Please design the small gear that closes a robot gripper's jaws. It sits on a worm gearmotor's shaft, 3 mm in diameter with one flat (2.5 mm across), and drives a printed gear.

Take the front of the palm plate as z = 0. The shaft ends at z = 6.6. The driven gear lies from z = 0.15 to 3.15 and has 24 teeth of module 1.125, pressure angle 20°, without profile shift. The centre distance is 20.59 mm and can vary by 0.14. The motor turns at 34 rpm and the driven gear should turn at half that.

Peak torque on the driven gear is 0.2 N m, in either direction, for about 60° of its travel. Nothing limits the room in front. It must not slip or come off in classroom use. 200 a year.

Half speed means 12 teeth. At 20° that few would be undercut, so the profile is shifted by 0.3 modules; (17 − 12) / 17 = 0.29 is enough. The shift also suits the given centre distance: 1.125 x (18 + 0.3) = 20.59 mm.

Shifted teeth grow pointed. At full height their tips would be 0.34 mm wide, less than one printed line, so I cut the addendum to 0.7 modules, which leaves about 0.85 mm.

It is printed in PETG, solid, in 0.1 mm layers. The peak tooth force is 0.2 / 0.0135 = 15 N. On 3 mm of face, with a form factor of 0.3, that is 15 / (3 x 1.125 x 0.3) = 15 MPa.

The gear is 10 mm long, far more than the mesh needs. Its glued D-bore is 6.95 mm deep, so it holds all 6.45 mm of shaft that reach into the gear. The bore has 0.1 mm of room for glue, a flared mouth and a 1.5 mm vent at its end.

The model, in CadQuery:

```python
"""Pinion. z = 0 is the end with the bore's mouth, which lies 0.15 in front of the palm plate."""

from math import acos, cos, degrees, radians, sin, sqrt, tan
import cadquery as cq

SHEET = 3                                   # the palm plate that the shaft passes: extruded acrylic, bought to +-5% on its thickness
MODULE = 1.125
PINION_TEETH = 12
PRESSURE_ANGLE = 20
DEDENDUM = 1.4
BACKLASH = 0.24
PINION_L = 10
PINION_SHIFT = 0.3
PINION_ADDENDUM = 0.7
PINION_VENT = 1.5
LAYER_GAP = 0.15
WORM_SHAFT_D, WORM_FLAT, WORM_SHAFT_L = 3, 2.5, 10
WORM_DROP = 0.4


def polar(r, angle):
    return (r * cos(radians(angle)), r * sin(radians(angle)))


def flatted(d, flat):
    """The section of a shaft with one flat."""
    y = flat - d / 2
    x = sqrt((d / 2) ** 2 - y ** 2)
    return cq.Workplane("XY").moveTo(-x, y).threePointArc((0, -d / 2), (x, y)).close()


def gear(teeth, addendum=1, shift=0, turn=0):
    """Involute teeth; addendum and profile shift are in modules, the first tooth stands at the angle turn."""
    pitch_r = MODULE * teeth / 2
    base_r, tip_r, root_r = pitch_r * cos(radians(PRESSURE_ANGLE)), pitch_r + (shift + addendum) * MODULE, pitch_r + (shift - DEDENDUM) * MODULE
    unrolled = lambda r: degrees(tan(acos(base_r / r)) - acos(base_r / r))
    thicker = shift * MODULE * tan(radians(PRESSURE_ANGLE)) - BACKLASH / 4
    half = lambda r: 90 / teeth + degrees(thicker / pitch_r) + unrolled(pitch_r) - unrolled(r)
    middle_r = (2 * base_r + tip_r) / 3
    wheel = cq.Workplane("XY").moveTo(*polar(base_r, turn - half(base_r)))
    for k in range(teeth):
        a, step = turn + k * 360 / teeth, 360 / teeth
        wheel = (
            wheel
            .threePointArc(polar(middle_r, a - half(middle_r)), polar(tip_r, a - half(tip_r)))
            .lineTo(*polar(tip_r, a + half(tip_r)))
            .threePointArc(polar(middle_r, a + half(middle_r)), polar(base_r, a + half(base_r)))
            .threePointArc(polar(root_r, a + step / 2), polar(base_r, a + step - half(base_r)))
        )
    return wheel.close()


bore = flatted(WORM_SHAFT_D + 0.1, WORM_FLAT + 0.1).extrude(WORM_SHAFT_L - WORM_DROP - SHEET - LAYER_GAP + 0.5)
mouth = cq.Workplane(obj=cq.Solid.makeCone(WORM_SHAFT_D / 2 + 0.4, WORM_SHAFT_D / 2 - 0.6, 1))
vent = cq.Workplane("XY").circle(PINION_VENT / 2).extrude(PINION_L)

result = (
    gear(PINION_TEETH, PINION_ADDENDUM, PINION_SHIFT)
    .extrude(PINION_L)
    .cut(bore)
    .cut(mouth)
    .cut(vent)
)
```
